When a guide block slides off its rail, the balls must stay in it. Each row needs a retainer that also leads the balls into the turns at both ends.

Origin: mid-block, on the line through the centres of the two turns; x along the row, y toward the rail. The 6 mm balls run straight at y 6 from x −40.5 to 40.5, then turn about (±40.5, 0) at 6 mm radius. The rail leaves a slot 1.6 mm wide, centred on the row, with its bottom at y 10.5.

Plastic caps, 11 mm thick, sit at both ends and can back and hold the retainer. The row is filled with one cap off, while the retainer's free end is pushed 6 mm aside. It must spring back. Eight go into each stage, 12,000 a year.

The 1.6 mm slot and the need to spring aside suggest a round wire. I use 1 mm hard-drawn 301, bent in one pass on a wire former.

Its centre runs at y 9.6. That leaves 0.1 mm to the balls, 0.4 mm to the bottom of the slot and 0.3 mm on either side.

At each end it follows the ball turn for 40° on a 9.6 mm radius, so the gap to the balls stays the same and they meet no step. It then bends back 40° on a 2 mm radius into a straight 3 mm leg. The legs end at x 51, inside the caps, and keep the wire from turning.

Pushing the free end 6 mm aside over 81 mm bends the wire to about 250 MPa, far below what hard-drawn spring wire stands.

CAD program (FreeCAD, mm):

```python
"""Retainer wire. Runs outside a row of balls; each end follows the turn as its scoop, and stands in the cap."""

import math

import FreeCAD as App
import Part
from FreeCAD import Vector

BALL_D = 6
TURN_R = 6
WIRE_D = 1
WIRE_GAP = 0.1
WIRE_TURN = 40
WIRE_BEND = 2
WIRE_LEG = 3
WIRE_R = TURN_R + BALL_D / 2 + WIRE_GAP + WIRE_D / 2
BLOCK_L = 81
SIDES = (1, -1)


def polar(center, radius, angle, s):
    """Point at an angle from +y, leaning towards side s."""
    a = math.radians(angle)
    return center + Vector(s * radius * math.sin(a), radius * math.cos(a), 0)


def end_points(s):
    """Points of the scoop, knee and leg on side s, from the straight outwards."""
    turn = Vector(s * BLOCK_L / 2, 0, 0)
    bend = polar(turn, WIRE_R + WIRE_BEND, WIRE_TURN, s)
    scoop = [polar(turn, WIRE_R, a, s) for a in (0, WIRE_TURN / 2, WIRE_TURN)]
    knee = [polar(bend, -WIRE_BEND, a, s) for a in (WIRE_TURN / 2, 0)]
    leg = knee[-1] + Vector(s * WIRE_LEG, 0, 0)
    return scoop + knee + [leg]


right, left = [end_points(s) for s in SIDES]
p = left[::-1] + right
path = Part.Wire([
    Part.LineSegment(p[0], p[1]).toShape(),
    Part.Arc(p[1], p[2], p[3]).toShape(),
    Part.Arc(p[3], p[4], p[5]).toShape(),
    Part.LineSegment(p[5], p[6]).toShape(),
    Part.Arc(p[6], p[7], p[8]).toShape(),
    Part.Arc(p[8], p[9], p[10]).toShape(),
    Part.LineSegment(p[10], p[11]).toShape(),
])

profile = Part.Wire(Part.Circle(p[0], Vector(1, 0, 0), WIRE_D / 2).toShape())
wire = path.makePipeShell([profile], True, False)

result = wire
Part.show(result)
```
